- Inboard half of a carrying grip on an underwater drone. With the outer half it closes round a bar and shuts in foam that helps the drone float.
- Datum: the bar's axis and the middle of the grip's length.
- Bar: 10 mm across, running right through.
- Outer half: meets this one on the plane through the bar's axis. The shared edge is 134 mm long and runs from 17.5 mm above the axis to 12.5 mm below.
- Screws: 2.2 × 9.5 mm tapping, put in from this side at 0 and ±60 mm. Their bite starts at the bar's near surface, 5 mm from the axis: at 0 in the bar's own 2 mm wall, at ±60 mm in pegs of the outer half that pass through the bar.
- A hand may lift the whole drone here: 135 N, three times its weight.
- Wet, salty, sunny; bare or gloved hands.
- Needed: 6,000 a year.

This half needs a smooth outside for the hand and as much room inside as possible for foam. A thin moulded shell gives both, and ASA stands the sun.

The shell is 10 mm deep with 2 mm walls. Its upper edge is rounded to 9 mm and its lower one to 4.5 mm, so that no corner presses into the palm. The sides have 1.5° of draft toward the outside face.

The end walls have half-round cut-outs of 10.1 mm that sit on the bar and help to pass the 135 N into the metal. Three bosses, 7.6 mm across at the root, reach down to the bar. The screws therefore clamp solid plastic against it or the pegs in it, and tightening cannot pull the wall in. The heads sit in recesses 2.4 mm deep.

The model, in CadQuery:

```python
"""Inner grip. The bar runs along Z, Y is up, and X points toward the outer half."""

import math
import cadquery as cq

DRAFT = 1
ROD_D = 10
GRIP_L, GRIP_HALF, GRIP_TOP, GRIP_WAIST, GRIP_WALL = 134, 10, 17.5, -12.5, 2
GRIP_CROWN_R = 9
GRIP_SCREWS = (-60, 0, 60)
GRIP_BOSS_D = 7.6
GRIP_END_R = 1.5


def peg(d, x0, x1, z, draft):
    """A round pin along X, d across at x0, that narrows by the draft toward x1."""
    length = abs(x1 - x0)
    return cq.Solid.makeCone(
        d / 2,
        d / 2 - length * math.tan(math.radians(draft)),
        length,
        cq.Vector(x0, 0, z),
        cq.Vector(x1 - x0, 0, 0),
    )


def grip_body(inset=0):
    """Half a grip as a solid, or its hollow."""
    end, top, waist = GRIP_L / 2 - inset, GRIP_TOP - inset, GRIP_WAIST + inset
    half = (
        cq.Workplane("ZY")
        .center(0, (top + waist) / 2)
        .rect(2 * end, top - waist)
        .extrude(GRIP_HALF - inset, taper=1.5)
    )
    half = half.faces("<X").edges("<Y").fillet(4.5 - inset)
    half = half.faces("<X").edges(">Y").fillet(GRIP_CROWN_R - inset)
    if not inset:
        half = half.faces("<Z or >Z").edges("not >X").fillet(GRIP_END_R)
    return half


seat = 2.4 - GRIP_HALF
rod = cq.Workplane("XY").circle((ROD_D + 0.1) / 2).extrude(GRIP_L, both=True)
grip = grip_body().cut(grip_body(GRIP_WALL)).cut(rod)

for z in GRIP_SCREWS:
    boss = peg(GRIP_BOSS_D, 1 - GRIP_HALF, -ROD_D / 2 - 0.05, z, DRAFT)
    screw = cq.Workplane("YZ", origin=(-GRIP_HALF, 0, z)).circle(2.4 / 2).extrude(GRIP_HALF)
    head = peg(4.7, seat, -GRIP_HALF, z, -DRAFT)
    grip = grip.union(cq.Workplane(obj=boss)).cut(screw).cut(cq.Workplane(obj=head))

result = grip
```
